- Job: the frame of a pneumatic slide. It carries a guide rail and joins two end blocks, which hold the cylinder.
- Datum: x = 0 mid-length, y = 0 centre line, z = 0 on the machine bed.
- Rail: 450 × 15 × 10 mm, centred on y = 15.5, underside at z = 9, located on its side at y = 8; eleven M3 screws at 40 mm pitch, reaching 6.5 mm below it.
- End blocks at x = ±230: M4 screws at (y, z) = (±39.5, 10) and (±36, 23), reaching 10.2 mm in; 3 mm dowels at (±41, 4).
- Bed: M4 slot-5 nuts, 8 × 11.5 mm, at y = ±32, tightened to 2.8 N·m. Some users fit toe clamps at the sides.
- Moving parts: a 28 mm cylinder around y = −17.5, z = 20, with 0.5 mm of float; a guide block from y = −0.5 to 31.5 above z = 13; a carriage within y = ±31.5 above z = 16, widening above z = 34.
- Two 4 mm round switches sit at y = 41.6, z = 27, one toward each end, adjustable along x. The user's leads, 3.2 to 4 mm thick, are held along the sides.
- Loads: 600 N along x at either end block; 32 N·m pitch and 19 N·m yaw through the rail.
- 500 a year.

Nearly every interface runs the full length, so the base is a 460 mm length of its own 6063-T6 extrusion. The section brings the T-slots, toe grooves, switch groove and three lead grooves without milling.

The rail needs better accuracy than an extruded face. Its seat and a shoulder at y = 8 are milled, with a relief groove on each side so that the rail sits flat. The M3 threads run 7 mm, from the seat into a 2 mm arch in the underside, so the 6.5 mm of screw cannot touch the bed.

Under the moving cylinder the floor top is at z = 5, which leaves 1 mm, or 0.5 mm at full float. The cavity walls at y = ±32.5 clear the carriage by 1 mm. They are 11 mm thick at the top and hollowed lower down to save mass.

The T-slot lips are 1.8 mm thick; I estimate 150 MPa in them at full nut torque. The end threads are 12 mm deep, and the dowel holes are reamed 0.02 mm under size for a press fit.

CAD program (FreeCAD, mm):

```python
"""Base."""

import math
import FreeCAD as App
import Part
from FreeCAD import Vector

LENGTH = 480
WIDTH = 97
RAIL_Y, RAIL_Z = 15.5, 9  # middle of the rail's seat
EDGE_R = 0.5  # corners of the extruded sections
BREAK = 0.3  # broken edges and lead-ins
PITCH = {2: 0.4, 3: 0.5, 4: 0.7, 5: 0.8, 10: 1, 25: 1}
TAP_DRILL = {3: 2.5, 4: 3.3, 5: 4.2, 10: 9}
DRILL_ANGLE = 118
TAP_LEAD = 0.2  # chamfer at a thread's mouth
TAP_RUNOUT = 2  # pitches of drilled hole under a thread
REAM_STOCK, REAM_RUNOUT = 0.2, 0.5
BLOCK_T = 10
NOTCH_Z = 23
BLOCK_SCREWS = [(s * y, z) for y, z in ((39.5, 10), (36, 23)) for s in (-1, 1)]  # M4
DOWELS = [(-41, 4), (41, 4)]
DOWEL_D = 3
DOWEL_IN = 6
DOWEL_PRESS = 0.02
BASE_L = LENGTH - 2 * BLOCK_T
BASE_H = 31
STEP_Z, STEP_Y, TOP_Y = 15, 45, 43.5
TOE_Z, TOE_W = 6, 3  # groove for toe clamps
CSLOT_D, CSLOT_MOUTH, CSLOT_SET = 4.3, 3, 1.9
CSLOTS = [(TOP_Y, 27), (STEP_Y, 18)]
TSLOT_Y, TSLOT_MOUTH, TSLOT_LIP, TSLOT_W, TSLOT_H, TSLOT_BEVEL = 32, 5, 1.8, 8.6, 4.5, 1.5
CAVITY_Y, FLOOR_Z, FAR_FLOOR_Z, RIB_Z = 32.5, 5, 9.5, 11.5
HOLLOW_Y, HOLLOW_Z, HOLLOW_TOP, HOLLOW_SLANT = 38.5, 15, 18.5, 2  # lightening of the walls
RIB_Y, ARCH_W, ARCH_H = 4.5, 48, 2  # the rib behind the rail's shoulder, and the arch in the underside into which the rail's threads open
RELIEF_W, RELIEF_Z = 1.5, 8  # a groove on each side of the rail's seat
BASE_THREAD = 12
RAIL_W = 15
RAIL_PITCH = 40
RAIL_HOLES = 11
RAIL_XS = [(k - (RAIL_HOLES - 1) / 2) * RAIL_PITCH for k in range(RAIL_HOLES)]


def point(d):
    """Length of a drill's point."""
    return d / 2 / math.tan(math.radians(DRILL_ANGLE / 2))


def drilled_depth(d, deep):
    """Full-diameter depth of the tap drill under a thread."""
    return deep + TAP_RUNOUT * PITCH[d]


def blind_hole(d, deep, pilot, pilot_deep, lead=BREAK):
    """A chamfered hole down from z = 0, finished to d over its drilled pilot."""
    outline = [(0, 0), (0, -pilot_deep - point(pilot)), (pilot / 2, -pilot_deep), (pilot / 2, -deep), (d / 2, -deep), (d / 2, -lead), (d / 2 + lead, 0), (0, 0)]
    profile = Part.Face(Part.makePolygon([Vector(x, 0, z) for x, z in outline]))
    return profile.revolve(Vector(0, 0, 0), Vector(0, 0, 1), 360)


def tapped(d, deep):
    return blind_hole(d, deep, TAP_DRILL[d], drilled_depth(d, deep), lead=TAP_LEAD)


def reamed(d, deep):
    return blind_hole(d, deep, round(d - REAM_STOCK, 1), deep + REAM_RUNOUT)


def facing(at, normal):
    """A place on a face whose outward normal is given."""
    return App.Placement(Vector(*at), App.Rotation(Vector(0, 0, 1), Vector(*normal)))


def mirrored(half):
    """A whole outline from its half at y > 0."""
    return half + [(-y, z) for y, z in reversed(half)]


def prism(outline):
    """A bar of the base's length from its outline in y and z."""
    points = [Vector(-BASE_L / 2, y, z) for y, z in outline]
    return Part.Face(Part.makePolygon(points + points[:1])).extrude(Vector(BASE_L, 0, 0))


def bar(y, z, width, height):
    """A rectangular bar of the base's length, centred on y and z."""
    return Part.makeBox(BASE_L, width, height, Vector(-BASE_L / 2, y - width / 2, z - height / 2))


def base_extrusion(stock=0):
    """The base's extrusion; stock lies on the rail's seat and shoulder."""
    shoulder, seat_end, seat = RAIL_Y - RAIL_W / 2, RAIL_Y + RAIL_W / 2 + EDGE_R, RAIL_Z + stock
    slant_y = CAVITY_Y + HOLLOW_SLANT
    side = [(WIDTH / 2, 0), (WIDTH / 2, STEP_Z), (STEP_Y, STEP_Z), (STEP_Y, NOTCH_Z), (TOP_Y, NOTCH_Z), (TOP_Y, BASE_H), (CAVITY_Y, BASE_H),
            (CAVITY_Y, HOLLOW_TOP + HOLLOW_SLANT), (slant_y, HOLLOW_TOP), (HOLLOW_Y, HOLLOW_TOP), (HOLLOW_Y, HOLLOW_Z), (slant_y, HOLLOW_Z)]
    floor = [(slant_y, FAR_FLOOR_Z), (seat_end + RELIEF_W, FAR_FLOOR_Z), (seat_end + RELIEF_W, RELIEF_Z), (seat_end, RELIEF_Z), (seat_end, seat),
             (shoulder + RELIEF_W, seat), (shoulder + RELIEF_W, RELIEF_Z), (shoulder - EDGE_R, RELIEF_Z), (shoulder - EDGE_R, RAIL_Z + EDGE_R),
             (shoulder + stock, RAIL_Z + EDGE_R), (shoulder + stock, RIB_Z), (RIB_Y, RIB_Z), (RIB_Y, FLOOR_Z), (HOLLOW_Z - FLOOR_Z - slant_y, FLOOR_Z)]
    roof = TSLOT_LIP + TSLOT_H
    t_slot = [(TSLOT_MOUTH / 2, 0), (TSLOT_MOUTH / 2, TSLOT_LIP), (TSLOT_W / 2, TSLOT_LIP), (TSLOT_W / 2, roof - TSLOT_BEVEL), (TSLOT_W / 2 - TSLOT_BEVEL, roof)]

    grooves = [bar(0, 0, ARCH_W, 2 * ARCH_H)]
    for s in (-1, 1):
        grooves.append(bar(s * WIDTH / 2, TOE_Z, 2 * TOE_W, TOE_W))
        grooves.append(prism([(s * TSLOT_Y + y, z) for y, z in mirrored(t_slot)]))
    body = prism(side + floor + [(-y, z) for y, z in reversed(side)]).cut(grooves)

    def milled(p):
        return shoulder - 2 * EDGE_R < p.y < seat_end + EDGE_R and p.z > FLOOR_Z

    # only the lengthwise edges are longer than the base is wide
    corners = [e for e in body.Edges if e.Length > WIDTH and not milled(e.CenterOfMass)]
    body = body.makeFillet(EDGE_R, corners)

    c_slots = []
    for face, z in CSLOTS:
        for s in (-1, 1):
            bore = Part.makeCylinder(CSLOT_D / 2, BASE_L, Vector(-BASE_L / 2, s * (face - CSLOT_SET), z), Vector(1, 0, 0))
            c_slots.append(bore.fuse(bar(s * face, z, 2 * CSLOT_SET, CSLOT_MOUTH)))
    return body.cut(c_slots).removeSplitter()


holes = []
for x in RAIL_XS:
    drill = Part.makeCylinder(3 / 2, RAIL_Z - TAP_LEAD, Vector(x, RAIL_Y, 0))
    mouth = Part.makeCone(3 / 2, 3 / 2 + TAP_LEAD, TAP_LEAD, Vector(x, RAIL_Y, RAIL_Z - TAP_LEAD))
    holes.append(drill.fuse(mouth))
for s in (-1, 1):
    for y, z in BLOCK_SCREWS:
        holes.append(tapped(4, BASE_THREAD).transformed(facing((s * BASE_L / 2, y, z), (s, 0, 0)).toMatrix()))
    for y, z in DOWELS:
        holes.append(reamed(DOWEL_D - DOWEL_PRESS, DOWEL_IN).transformed(facing((s * BASE_L / 2, y, z), (s, 0, 0)).toMatrix()))

result = base_extrusion().cut(holes).removeSplitter()
Part.show(result)
```
